A simulator's three screens sit in a shell: a front and two wings at 60 degrees to it. This is the right wing's skin.

Measure from the corner with the front, and from the shell's mid height. Inside runs an 8 mm rail, 86 mm high, centred 15 mm up, which carries the weight. Its M6 screws are 33 mm up, at 74, 187, 490, 525 and 667 mm. A support arm bolts on at 293 and 311 mm, 39 mm up and 9 mm down. The screen's bracket has M6 screws at 355 and 625 mm, 28 mm up and 10 mm down, with 5 mm of height adjustment each way.

Clamps for the screen's upper and lower edges sit at 118 and 600 mm, each on two M5 screws. Straps tie its near edge to the front. The skin may reach 83 mm inward. Plugs 50 mm across must pass from below. It rides on the moving platform, so keep it light. 60 a year.

The rail takes the weight, so the skin only has to keep its shape and hold the clamps. 3 mm 5052 aluminium is light, folds without cracking and is thick enough for M5 press nuts.

One blank, 685 mm long, gets four folds. A flat belt 200 mm high lies against the rail. Above and below it, 98 mm facets lean inward by 18 degrees, and 44 mm brims then turn level. The folds stiffen the long edges, and the brims give the clamps a flat seat.

At the corner the facets and brims are cut to a mitre so that they meet the front at 60 degrees. Small notches where each fold meets that edge keep the bend from tearing. Holes near the mitre take straps to the front.

The bracket's holes are slots with 5 mm of travel each way. The lower facet has a 56 mm hole for plugs, with nuts for a cover. Everything is laser-cut flat, then folded and powder-coated.

The part in FreeCAD (millimetres):

```python
"""Shell wing right. x = 0 is the corner with the front, y = 0 the shell's mid height and z = 0 the outer face.
The left wing is built and then mirrored, so the brief's distances from the corner run toward -x here."""

import math
import FreeCAD as App
import Part
from FreeCAD import Vector

CLEAR = {3: 3.4, 4: 4.5, 5: 5.5, 6: 6.6, 8: 9, 10: 11, 12: 13.5}
NUT_HOLE = {3: 4.2, 4: 5.4, 5: 6.4, 6: 8.7}  # for press nuts
TOWERS = (210, 330, 90)  # headings in plan, in degrees; the left wing's support arm lies along the first, CAP_OFFSET to one side
CAP_OFFSET = 50
SHELL_Y, SHELL_Z, SHELL_HALF, WING_L, WING_ANGLE, SHELL_T = -660, 1535, 439, 687, 60, 3
BELT_HALF, FACET_L, FACET_ANGLE, BRIM = 101, 98, 18, 44
SHELL_WINDOW = (72, 44, 56)  # width, height, and middle along the facet
MOUNT_Z = 1550
MOUNT_STEP = 24
WING_CLAMPS = (118, 600)
CLAMP_SCREWS = [(-12, 13), (12, 13)]
WING_SLOTS, WING_SCREW_Z = (74, 187, 490, 525, 625, 667), 1568
STRAP_SCREWS = [(18, 22), (18, 78)]
HATCH_SCREWS, HATCH_HOLE, HATCH_TIES = [(x, y) for x in (-75, 75) for y in (24, 84)], ((0, 50), 56), [(x, y) for x in (-107, 107) for y in (70, 86)]
HATCH_SLIT = ((0, 88), 128, 6)  # flat leads pass here with the hatch on
CREASE_RELIEF = 5
WING_HATCH = sum(WING_CLAMPS) / 2
VESA_BOLTS, VESA_LIFT = [(x, z) for x in (-135, 135) for z in (-10, 28)], 5  # they go in from outside, through slots that set each screen's height


def turn(point, angle):
    """A point of the plan, turned about the origin."""
    c, s = math.cos(math.radians(angle)), math.sin(math.radians(angle))
    return (point[0] * c - point[1] * s, point[0] * s + point[1] * c)


def both(points):
    """Half an outline, closed by its image across the x axis."""
    return [*points, *[(x, -y) for x, y in reversed(points) if y]]


def plate(points, radius=0):
    """A polygon of sheet on the XY plane, with round corners."""
    corners = [Vector(x, y, 0) for x, y in points]
    solid = Part.Face(Part.makePolygon(corners + corners[:1])).extrude(Vector(0, 0, SHELL_T))
    if radius:
        upright = [e for e in solid.Edges if abs(e.CenterOfMass.z - SHELL_T / 2) < 0.01]
        solid = solid.makeFillet(radius, upright)
    return solid


def holes(points, d):
    return [Part.makeCylinder(d / 2, SHELL_T, Vector(x, y, 0)) for x, y in points]


def slots(points, length, width, angle=0):
    r = width / 2
    h = length / 2 - r
    wire = Part.Wire([
        Part.LineSegment(Vector(-h, -r, 0), Vector(h, -r, 0)).toShape(),
        Part.Arc(Vector(h, -r, 0), Vector(h + r, 0, 0), Vector(h, r, 0)).toShape(),
        Part.LineSegment(Vector(h, r, 0), Vector(-h, r, 0)).toShape(),
        Part.Arc(Vector(-h, r, 0), Vector(-h - r, 0, 0), Vector(-h, -r, 0)).toShape(),
    ])
    slot = Part.Face(wire).extrude(Vector(0, 0, SHELL_T))
    slot.rotate(Vector(0, 0, 0), Vector(0, 0, 1), angle)
    return [slot.translated(Vector(x, y, 0)) for x, y in points]


def windows(points, outline, radius):
    window = plate(outline, radius)
    return [window.translated(Vector(x, y, 0)) for x, y in points]


def fold(y, angle):
    """The placement of a flange that is folded up from the edge at y of a sheet on the XY plane."""
    return App.Placement(Vector(0, y, 0), App.Rotation(Vector(1, 0, 0), angle), Vector(0, 0, 2 * SHELL_T))


def bend(x0, x1, y, angle):
    """The bend of that fold, from x0 to x1."""
    section = Part.Face(Part.makePolygon([
        Vector(x0, y, 0), Vector(x0, y, SHELL_T), Vector(x1, y, SHELL_T), Vector(x1, y, 0), Vector(x0, y, 0)]))
    return section.revolve(Vector(0, y, 2 * SHELL_T), Vector(1, 0, 0), angle)


def setback(angle, radius):
    """From the start of a bend to the corner of its faces."""
    return radius * math.tan(math.radians(angle / 2))


def shifted(at, points):
    return [(at[0] + x, at[1] + y) for x, y in points]


def mirrored(points):
    """Half an outline, closed by its image across the y axis."""
    return [*points, *[(-x, y) for x, y in reversed(points) if x]]


MOUNT_BOLTS = [(x, y) for x in (-9, 9) for y in (-MOUNT_STEP, MOUNT_STEP)]
WING = Vector(-SHELL_HALF, SHELL_Y, 0)  # on the outer face of the left wing
WING_X = Vector(*turn((1, 0), -WING_ANGLE), 0)  # runs toward the corner
WING_R = WING.dot(Vector(*turn((0, -1), -WING_ANGLE), 0))
WING_ARM = (WING - Vector(*turn((WING_R, CAP_OFFSET), TOWERS[0]), 0)).dot(WING_X)  # from the corner
MITRE_GAP = SHELL_T * math.tan(math.radians(WING_ANGLE / 2)) + 0.3
CREASE = BELT_HALF - setback(FACET_ANGLE, 2 * SHELL_T)
MITRE = math.sin(math.radians(FACET_ANGLE)) * math.tan(math.radians(WING_ANGLE / 2))  # how much a facet shortens at a corner, for each mm of its height
BRIM_CUT = (BRIM + 2 * SHELL_T) * math.tan(math.radians(WING_ANGLE / 2))


def shell_facet(a, b, clamps, hatch=None):
    """A facet with its windows, and the brim that carries the screen clamps. A lower facet has a cable hatch."""
    cut = MITRE * (FACET_L + 2 * SHELL_T) + 1
    w, h, middle = SHELL_WINDOW
    near, far, taper = a + cut + CREASE_RELIEF, b - cut, MITRE * CREASE_RELIEF

    facet = plate([(a + CREASE_RELIEF, 0), (b, 0), (b - taper, CREASE_RELIEF), (b - cut + taper, FACET_L - CREASE_RELIEF),
                   (far, FACET_L), (near, FACET_L), (a + cut - taper, FACET_L - CREASE_RELIEF), (a + taper, CREASE_RELIEF)])
    openings = windows([(x, middle) for x in clamps],
                       mirrored([(w / 2 - 12, -h / 2), (w / 2, 14 - h / 2), (w / 2, h / 2)]), 5)
    openings += holes([(u + MITRE * v, v) for u, v in STRAP_SCREWS], CLEAR[5])
    if hatch is not None:
        openings += holes(shifted((hatch, 0), HATCH_SCREWS), NUT_HOLE[5])
        openings += holes(shifted((hatch, 0), HATCH_HOLE[:1]), HATCH_HOLE[1])
        openings += slots(shifted((hatch, 0), HATCH_TIES), 14, 4)
        openings += slots(shifted((hatch, 0), HATCH_SLIT[:1]), *HATCH_SLIT[1:])
    facet = facet.cut(openings)

    brim = plate([(near, 0), (far, 0), (b - cut - BRIM_CUT, BRIM), (a + cut + BRIM_CUT, BRIM)])
    brim = brim.cut(holes([p for x in clamps for p in shifted((x, 0), CLAMP_SCREWS)], NUT_HOLE[5]))

    on_facet = fold(CREASE, FACET_ANGLE)
    on_brim = on_facet * fold(FACET_L, 90 - FACET_ANGLE)
    return bend(a + CREASE_RELIEF, b, CREASE, FACET_ANGLE).multiFuse([
        facet.transformed(on_facet.toMatrix()),
        bend(near, far, FACET_L, 90 - FACET_ANGLE).transformed(on_facet.toMatrix()),
        brim.transformed(on_brim.toMatrix()),
    ])


WING_MOUNT_HOLES = shifted((WING_ARM, MOUNT_Z - SHELL_Z), MOUNT_BOLTS)
WING_BRACKET = WING_SLOTS[4] - VESA_BOLTS[-1][0]
WING_VESA_BOLTS = shifted((WING_BRACKET, 0), VESA_BOLTS)
WING_HOLES = [(x, WING_SCREW_Z - SHELL_Z) for x in WING_SLOTS if x != WING_SLOTS[4]]


def lift_slots(points, width=CLEAR[6]):
    return slots(points, 2 * VESA_LIFT + width, width, 90)


def make_shell_wing():
    belt = plate(both([(MITRE_GAP, CREASE - CREASE_RELIEF), (MITRE_GAP + CREASE_RELIEF, CREASE), (WING_L, CREASE)]))
    belt = belt.cut(
        holes(WING_MOUNT_HOLES + WING_HOLES, CLEAR[6])
        + lift_slots(WING_VESA_BOLTS)
        + windows([(WING_ARM, -62)], mirrored([(48, -22), (48, 22)]), 3)
        + slots([(x, y) for x in (36, 140) for y in (-72, -88)], 14, 4))
    upper = shell_facet(MITRE_GAP, WING_L, WING_CLAMPS)
    lower = shell_facet(MITRE_GAP, WING_L, WING_CLAMPS, WING_HATCH).mirror(Vector(0, 0, 0), Vector(0, 1, 0))
    return belt.multiFuse([upper, lower]).removeSplitter()


result = make_shell_wing().mirror(Vector(0, 0, 0), Vector(1, 0, 0))
Part.show(result)
```
